The back of a wooden desk drawer, 240 a year.

- It fits between two sides, 222.5 mm apart and 117 mm high, which can be housed up to 4 mm deep.
- It stands on the drawer's 6 mm plywood bottom, whose upper face is 14 mm above the sides' lower edges. The bottom is to be held up to it in the middle by a 3 x 20 mm wood screw.
- Fixed strips lie 2 mm above the sides. An open drawer tips until its sides touch them, and only the sides may rub.
- When the drawer is slammed shut, up to 8 kg of papers slides against this piece.

A plain rectangle is enough here: pine, sawn to 230.5 x 97 x 12 mm. The length fills both 4 mm housings, so papers thrown backwards press the piece against the housings' walls as well as on its glue.

Its top is 6 mm below the sides' tops. When the drawer tips, the waxed sides take the rubbing and the back stays clear of the strips.

The 12 mm thickness gives the screw 5 mm of wood on either side of its 2 mm pilot hole. That hole is in the middle of the lower edge and 15 mm deep, 1 mm more than the screw reaches through the plywood. Sawing and one drilled hole finish the piece.

The model, in OpenSCAD:

```openscad
// Upper drawer back, lying flat: Y runs up it from its lower edge, 14 mm above the sides' lower edges.

$fn = 96;

STOCK = 22;  // thickness of the planed frame timber; all pine is dried to 9 % moisture
PEDESTAL_W = 288;
UPPER_H = 119;  // drawer opening
PLY = 6;  // thickness of the drawer's plywood bottom
SIDE_GAP = 0.75;
TOP_GAP = 2;  // over a drawer, which swells by 1.1 % of its height in a damp season
SIDE_T = 10;
BACK_T = 12;
BOTTOM_Z = 8;
DRAWER_GROOVE_D = 4;
BACK_DROP = 6;
SMALL_LENGTH = 20;  // screw
SMALL_PILOT = 2;
TIP_ROOM = 1;
OPENING_W = PEDESTAL_W - 2 * STOCK;
BACK_Z = BOTTOM_Z + PLY;
UPPER_W = OPENING_W - 2 * SIDE_GAP;
UPPER_SIDE_H = UPPER_H - TOP_GAP;
eps = 0.01;

function housed_width(drawer_w) = drawer_w - 2 * (SIDE_T - DRAWER_GROOVE_D);

module back() {
    width = housed_width(UPPER_W);

    difference() {
        translate([-width / 2, 0, 0])
            cube([width, UPPER_SIDE_H - BACK_Z - BACK_DROP, BACK_T]);

        translate([0, -eps, BACK_T / 2])
            rotate([-90, 0, 0])
                cylinder(d = SMALL_PILOT, h = SMALL_LENGTH - PLY + TIP_ROOM + eps);
    }
}

back();
```
